We need the piece that closes the back of a drum housing and carries the rear end of its spindle, which a ratchet holds still in use and a key turns to set the spring. Datum: spindle axis, Z = 0 at the housing's rear face, Z forward.

The housing's bore is 142 mm across, its rim 148 mm. Three M4 screws enter from behind at radius 76.5 mm, at 30°, 150° and 270°. The spindle's tail is 7.9 mm in diameter. A bush on the spindle ends at Z −2.1, and a 12 mm retaining clip sits behind Z −5.9; the spindle needs 0.3 mm of play at each. The drum's flat lid turns at Z −2.1, with screw heads standing back to Z −3.75 between radii 49.1 and 54.9. A nameplate, 100 mm across with a 36 mm hole, is glued to the back.

The tail presses sideways with up to 40 N in use and 320 N in a proof test. Indoor use with oil mist; 20,000 a year.

The proof test puts only 320/(8 × 3.2) = 12.5 MPa on the spindle's bore, but the bore must sit true to the housing. One A380 die casting gives the locating spigot and the bearing boss together.

- The spigot is 141.5 mm across and 2 mm high, which leaves 0.25 mm all round in the housing.
- The boss runs from Z −2.4 to −5.6, so bush and clip each have their 0.3 mm. Its 8 mm hole is reamed.
- The cover is dished to Z −7.5 with a 2 mm wall. Its inside lies at Z −5.5, 1.75 mm behind the turning screw heads.
- Six low ribs stiffen the dish. They stop at radius 47 mm, short of the heads.
- A recess of 15 mm radius in the back takes the clip, inside the nameplate's hole. The flat round it takes the plate.
- Three ears, 4.5 mm thick, have 4.5 mm holes for the M4 screws.

The part in CadQuery (millimetres):

```python
"""Rear cover."""

from math import acos, atan2, cos, radians, sin, tan
import cadquery as cq

CORE_DRAFT = 2
RIM_R = 74
BORE_R = 71
EAR_CIRCLE = 76.5
EAR_R = 6
EAR_FOOT = 6
EAR_BLEND = 4
EAR_START = 30
EARS = 3
COVER_FLANGE, COVER_EAR, COVER_DEPTH, COVER_WALL, COVER_FLAT_R, CLIP_ROOM_R = 3, 4.5, 7.5, 2, 58, 15
POCKET_BACK = -1.5
RIBS = 6
LID_T = 0.6
LID_SCREW_R = 52
BUSH_D = 20
BUSH_BACK = POCKET_BACK - LID_T
TAIL_D = 8
END_PLAY = 0.3
CLIP_Z = -5.9
CORE_LEAN = tan(radians(CORE_DRAFT))


def polar(r, angle):
    return cq.Vector(r * cos(radians(angle)), r * sin(radians(angle)))


def rounded(plane, corners):
    """A closed outline on a workplane from corners (x, y) or (x, y, radius); the first corner is sharp."""
    points = [cq.Vector(*c[:2]) for c in corners]
    outline = plane.moveTo(points[0].x, points[0].y)
    for i in range(1, len(corners)):
        corner, radius = points[i], (*corners[i], 0)[2]
        if not radius:
            outline = outline.lineTo(corner.x, corner.y)
            continue
        back = (points[i - 1] - corner).normalized()
        ahead = (points[(i + 1) % len(points)] - corner).normalized()
        half = back.getAngle(ahead) / 2
        start = corner + back * (radius / tan(half))
        middle = corner + (back + ahead).normalized() * (radius / sin(half) - radius)
        end = corner + ahead * (radius / tan(half))
        outline = outline.lineTo(start.x, start.y).threePointArc((middle.x, middle.y), (end.x, end.y))
    return outline.close()


def turned(corners):
    """A solid about Z from corners (r, z) or (r, z, radius)."""
    return rounded(cq.Workplane("XZ"), corners).revolve(360, (0, 0, 0), (0, 1, 0))


def ear(r, height, taper):
    """A screw ear on +X, with a round tip and a blend into the rim on each side; it narrows downwards."""
    foot, root = polar(RIM_R - 0.3, EAR_FOOT), polar(RIM_R - 2, 2 * EAR_FOOT)
    reach = foot - cq.Vector(EAR_CIRCLE, 0)
    apex = EAR_CIRCLE + r / cos(atan2(reach.y, reach.x) - acos(r / reach.Length))
    top = rounded(cq.Workplane("XY"), [(root.x, root.y), (root.x, -root.y), (foot.x, -foot.y, EAR_BLEND), (apex, 0, r), (foot.x, foot.y, EAR_BLEND)]).val()
    bottom = top.offset2D(-height * tan(radians(taper)), "intersection")[0].translate(cq.Vector(0, 0, -height))
    return cq.Workplane(obj=cq.Solid.makeLoft([top, bottom], True))


def ribs(start, end, z, height, width):
    """A star of drafted ribs between two radii, standing on a floor at z; their roots are rounded."""
    foot, tip = width / 2, width / 2 - height * CORE_LEAN
    half = [(foot + 1.5, z - 1), (foot + 1.5, z), (foot, z, 0.8), (tip, z + height, 0.4)]
    rib = rounded(
        cq.Workplane("YZ", origin=(start, 0, 0)),
        [*half, *[(-y, *rest) for y, *rest in reversed(half)]],
    ).extrude(end - start)
    star = rib
    for i in range(1, RIBS):
        star = star.union(rib.rotate((0, 0, 0), (0, 0, 1), i * 360 / RIBS))
    return star


def cover_blank():
    """The cover as it is cast, before its holes. Dish, spigot, ribs and boss"""
    spigot, inside, boss, hub = BORE_R - 0.25, COVER_WALL - COVER_DEPTH, BUSH_BACK - END_PLAY, CLIP_Z + END_PLAY + COVER_WALL
    cover = turned([(0, CLIP_Z + END_PLAY), (CLIP_ROOM_R, CLIP_Z + END_PLAY, 1), (CLIP_ROOM_R + 1, -COVER_DEPTH, 1), (COVER_FLAT_R, -COVER_DEPTH, 3), (spigot - 4, -COVER_FLANGE, 3), (RIM_R - 0.4, -COVER_FLANGE, 1.5),
                    (RIM_R - 0.2, 0), (spigot, 0), (spigot - 0.2, 2, 0.5), (spigot - 2.5, 2, 0.5), (spigot - 2.8, 0, 1), (COVER_FLAT_R - 0.5, inside, 3), (CLIP_ROOM_R + 3.5, inside, 1), (CLIP_ROOM_R + 3, hub, 1),
                    (BUSH_D / 2, hub), (BUSH_D / 2 - 0.7, boss), (0, boss)])
    screw_ear = ear(EAR_R - 0.2, COVER_EAR, 3)
    for i in range(EARS):
        cover = cover.union(screw_ear.rotate((0, 0, 0), (0, 0, 1), EAR_START + i * 360 / EARS))
    star = ribs(CLIP_ROOM_R + 2, LID_SCREW_R, inside, 1.6, 2.4).intersect(
        turned([(0, inside - 0.5), (LID_SCREW_R - 3, inside - 0.5), (LID_SCREW_R - 12, hub), (0, hub)])
    )
    return cover.union(star)


tail_hole = cq.Workplane("XY").circle(TAIL_D / 2).extrude(2 * COVER_DEPTH, both=True)
screw_holes = (
    cq.Workplane("XY")
    .polarArray(EAR_CIRCLE, EAR_START, 360, EARS)
    .circle(4.5 / 2)
    .extrude(2 * COVER_DEPTH, both=True)
)

result = cover_blank().cut(tail_hole).cut(screw_holes)
```
